The hand lifts and tilts a boiling-hot teapot by this part, with two fingers through it and the thumb on top, and it also stops the opened lid. Measured behind the pot's axis and above the table, it ends in two metal sockets, each 10 by 16 mm outside with an 8 by 14 mm bore, chamfered 0.6 mm at the mouth: one at 54.4 and 79 mm opens upward and is 11.6 mm deep at the front; the other at 71.6 and 16.7 mm opens backward, 3 degrees upward, and its floor slants from 2 mm deep at the top to 16 mm at the bottom. The lid's tip must land at 73 and 115 mm, moving down and back, while its knob comes as low as 100 mm at 61 mm. It takes a 40 N lift and a 50 N backward thumb push, is pinned with 1.5 mm wire through the sockets' cross-holes at 54.9 and 73 mm and at 67.8 and 15.2 mm, and may reach 115.5 mm back and 135 mm up; 1,000 a year.

Wood keeps the heat from the fingers without insulators. This is rosewood, 16 mm thick with 1 mm rounded edges, routed from both sides of a flat board and lacquered black. The loop is about 12 mm deep at the back and leaves at least 25 mm to the pot where the fingers go.

The top ends in a roll of 4.2 mm radius: thumb rest and lid stop in one. Its neck is 5.3 mm thick, so the thumb push gives 50 × 6/(16 × 5.3²/6) = 4 MPa. The grain falls 55 degrees toward the pot, nearly in line with that stress, and crosses neither tenon squarely.

The sockets point different ways, so the handle has to swing into both at once. The upper tenon is hollowed 1.1 mm on its front for this, and the lower one is a wedge 9 mm long that follows the slanting floor. Flat faces leave 0.15 mm for cement. Only 1.7 mm of wood remains beside the lower pin hole, and the thumb push has a 36 mm lever at the upper tenon, so both loads need a test.

The model, in CadQuery:

```python
"""Handle.

Points of the side view are measured from the pot's axis (minus is toward the hand) and up from the table.
The solid is turned about that origin so that its x runs along the grain; turn it +GRAIN about y to set it on the pot.
"""

from math import copysign, cos, radians, sin
import cadquery as cq

LID_T = 1  # the brim alone carries the lid on its hinge
MOUTH_Z = 70
SEAT_Z = MOUTH_Z - LID_T  # the shut lid's brim is flush with the rim
HANDLE_T, HANDLE_EDGE = 16, 1
GRAIN = 55  # falls toward the pot, along scroll and lower sweep, and crosses neither tenon squarely
SOCKET_W = 10
SOCKET_WALL = 1
BOND = 0.15  # the cement round a tenon, which also fills the rest of its socket
TENON = SOCKET_W / 2 - SOCKET_WALL - BOND  # half its width
UPPER = dict(at=cq.Location((-54.4, 0, 79)), tenon=[(-TENON, 5.5), (-2.6, 12.5), (TENON, 10.8)], hollow=1.1, pin=(-0.5, 6))
LOWER = dict(at=cq.Location((-71.6, 0, 16.7), (0, 1, 0), -87), tenon=[(-TENON, 9), (-1.5, 9)], hollow=0.05, pin=(-1.3, 3.9))
LOOP_FRONT = 96, [(-61.5, 98.5), (-68, 102.5)]
LOOP_BACK = 181, [(-100.3, 100.5), (-114.8, 69), (-102, 36.5)]
LOOP_INSIDE = 106, [(-79.5, 94.5), (-103.2, 69), (-91, 38.5)]
NOTCH, SCROLL_R, SCROLL_FROM, SCROLL_TO = cq.Vector(-78.6, 107.2), 4.2, -65, 165  # the roll's arc begins and ends at these angles
NOTCH_R = 0.8  # left by the cutter
HANDLE_PIN_D = 1.5
LID_OPEN = 86
DOME = [9.3, (50, -10), (10, -59), (8, 69)]
HINGE = cq.Vector(-40.3, 0, 72.3)
KNOB_FOOT_R, KNOB_FOOT_H = 9.3, 3.7
COVE_HEADING, COVE = 165, [(3.8, -153), 4.6]
CAP = [1.2, (4.6, 72), (32, 13)]
BOSS_H = 1.5
FINIAL_H = 5.2


def way(angle):
    return cq.Vector(cos(radians(angle)), sin(radians(angle)))


def curve_end(start, heading, steps):
    """The end of tangent lines and arcs from start."""
    at = cq.Vector(start)
    for step in steps:
        if isinstance(step, tuple):
            radius, turn = step
            inward = copysign(90, turn)
            centre = at + way(heading + inward) * radius
            heading += turn
            at = centre - way(heading + inward) * radius
        else:
            at = at + way(heading) * step
    return at


def arcs(start, heading, points):
    """Tangent arcs from start through the points."""
    at, along = start, way(heading)
    edges = []
    for point in points:
        edge = cq.Edge.makeTangentArc(at, along, cq.Vector(point))
        edges.append(edge)
        at, along = edge.endPoint(), edge.tangentAt(1)
    return edges


DOME_FOOT = curve_end((0, 0), 0, DOME)
DOME_H = LID_T - DOME_FOOT.y
KNOB_RIM = curve_end((KNOB_FOOT_R, KNOB_FOOT_H), COVE_HEADING, COVE)
KNOB_H = curve_end(KNOB_RIM, 90, CAP).y + BOSS_H
OPEN = cq.Location(HINGE, cq.Vector(0, 1, 0), -LID_OPEN)
LID_AT = OPEN * cq.Location(HINGE * -1) * cq.Location((0, 0, SEAT_Z))
KNOB_AT = LID_AT * cq.Location((0, 0, DOME_H))
FINIAL_AT = KNOB_AT * cq.Location((0, 0, KNOB_H))
SCROLL_AT = (FINIAL_AT * cq.Location((0, 0, FINIAL_H + SCROLL_R))).toTuple()[0]


def on_socket(sizes, x, depth):
    """A point of the handle's side view, given across a socket and down into it."""
    at = (sizes["at"] * cq.Location((x, 0, -depth))).toTuple()[0]
    return cq.Vector(at[0], at[2])


def tenon_points(sizes):
    """Shoulder, root, the tenon's corners, root, shoulder."""
    return [on_socket(sizes, *p) for p in [(-SOCKET_W / 2, 0), (-TENON, 0), *sizes["tenon"], (TENON + BOND, 0), (SOCKET_W / 2, 0)]]


def rounded(edges, corners):
    """The sketch within the edges, with the given corners rounded by the cutter."""
    sketch = cq.Sketch().face(cq.Wire.assembleEdges(edges))
    for corner in corners:
        nearest = cq.selectors.NearestToPointSelector(corner.toTuple())
        sketch = sketch.reset().vertices(nearest).fillet(NOTCH_R)
    return sketch.reset()


def tenon_sketch(sizes):
    """A tenon's side view, with its shoulders and a stub that reaches into the loop."""
    points = tenon_points(sizes)
    outline = [*points[-2:], on_socket(sizes, 0, -2), *points[:-2]]
    edges = [cq.Edge.makeLine(a, b) for a, b in zip(outline, outline[1:])]
    tip, root = points[-3], points[-2]
    along = (root - tip).normalized()
    middle = (tip + root) * 0.5 + cq.Vector(-along.y, along.x) * sizes["hollow"]
    edges.append(cq.Edge.makeThreePointArc(tip, middle, root))
    return rounded(edges, (points[1], points[-2]))


def loop_sketch():
    """The handle's side view between the shoulders."""
    upper, lower, eye = tenon_points(UPPER), tenon_points(LOWER), cq.Vector(SCROLL_AT[0], SCROLL_AT[2])
    throat = eye + way(SCROLL_FROM) * SCROLL_R
    edges = [
        *arcs(upper[-1], LOOP_FRONT[0], [*LOOP_FRONT[1], throat]),
        *arcs(throat, SCROLL_FROM + 90, [eye + way(SCROLL_TO) * SCROLL_R, NOTCH]),
        *arcs(NOTCH, LOOP_BACK[0], [*LOOP_BACK[1], lower[0]]),
        cq.Edge.makeLine(lower[0], lower[-1]),
        *arcs(upper[0], LOOP_INSIDE[0], [*LOOP_INSIDE[1], lower[-1]]),
        cq.Edge.makeLine(upper[0], upper[-1]),
    ]
    return rounded(edges, (throat, NOTCH))


side = cq.Plane(origin=(0, 0, 0), xDir=(cos(radians(GRAIN)), 0, sin(radians(GRAIN))), normal=(0, -1, 0))
handle = (
    cq.Workplane(side)
    .placeSketch(loop_sketch())
    .extrude(HANDLE_T / 2, both=True)
    .faces("|Y")
    .edges("%CIRCLE")
    .fillet(HANDLE_EDGE)
)
for sizes in (UPPER, LOWER):
    tenon = cq.Workplane(side).placeSketch(tenon_sketch(sizes)).extrude(HANDLE_T / 2 - SOCKET_WALL - BOND, both=True)
    handle = handle.union(tenon)
pins = (
    cq.Workplane(side)
    .pushPoints([on_socket(s, *s["pin"]).toTuple() for s in (UPPER, LOWER)])
    .circle(HANDLE_PIN_D / 2)
    .extrude(HANDLE_T, both=True)
)

result = handle.cut(pins)
```
